A belt drive in a robot's elbow is tensioned by packing up its motor bracket. This part is the packing. Datum: midway between the bracket's two M4 screws, which are 82 mm apart across the arm.

The bracket's ears reach 46 mm to each side. Along the arm each is 22 mm wide, from 5 mm behind its screw to 17 mm in front of it. Below is a flat machined rim, open for 68 mm in the middle, so there is metal only beyond 34 mm on each side. The belt is 270 mm long and pulls the bracket down with 100 N, 43 mm in front of the screws. A fitter measures the tension and picks a thickness between 0.5 and 1.5 mm; make the nominal one. It must not rust or creep, and nothing loose may fall through the opening. 30 a year.

Two loose washers would do the packing, but one could drop into the elbow, and a fitter could mix two thicknesses and tilt the motor. I make one strip that bridges the opening: 92 mm long, as far as the ears reach, and 20 mm wide, with two 4.5 mm holes. Its front edge lies 10 mm in front of the screws, 7 mm short of the ears' edge. About it the belt tips the bracket with 100 N x 33 mm = 3300 N mm, which the two screws hold with 165 N each; an M4 clamps with some 2000 N.

The nominal thickness is 1 mm, the middle of the range, so the fitter can go 0.5 mm either way. Half a millimetre lengthens the belt's path by about 1 mm, or 0.4% of 270.

Stainless 304 sheet comes in these gauges, does not creep under the screws and needs no coating that would alter the thickness. It is laser cut, and deburred on both faces, for a burr would add to the thickness. It has no other operation.

The model, in CadQuery:

```python
"""J4 motor shim. The brief's datum lies at x = 119, y = 0; x runs forward along the arm, and z = 0 is the underside, on the rim."""

import cadquery as cq

CLEAR = {2.5: 2.9, 3: 3.4, 4: 4.5, 5: 5.5, 6: 6.6, 8: 9, 10: 11}  # clearance holes

J4_SHIM = 1  # under the motor's bracket; 0.5 to 1.5 is chosen to tension the belt
J4_BRACKET_SCREWS = [(119, -41), (119, 41)]


def j4_motor_shim():
    return (
        cq.Workplane("XY")
        .center(J4_BRACKET_SCREWS[0][0], 0)
        .rect(20, 92)
        .extrude(J4_SHIM)
        .edges("|Z")
        .fillet(2)
        .faces(">Z")
        .workplane(origin=(0, 0, J4_SHIM))
        .pushPoints(J4_BRACKET_SCREWS)
        .hole(CLEAR[4])
    )


result = j4_motor_shim()
```
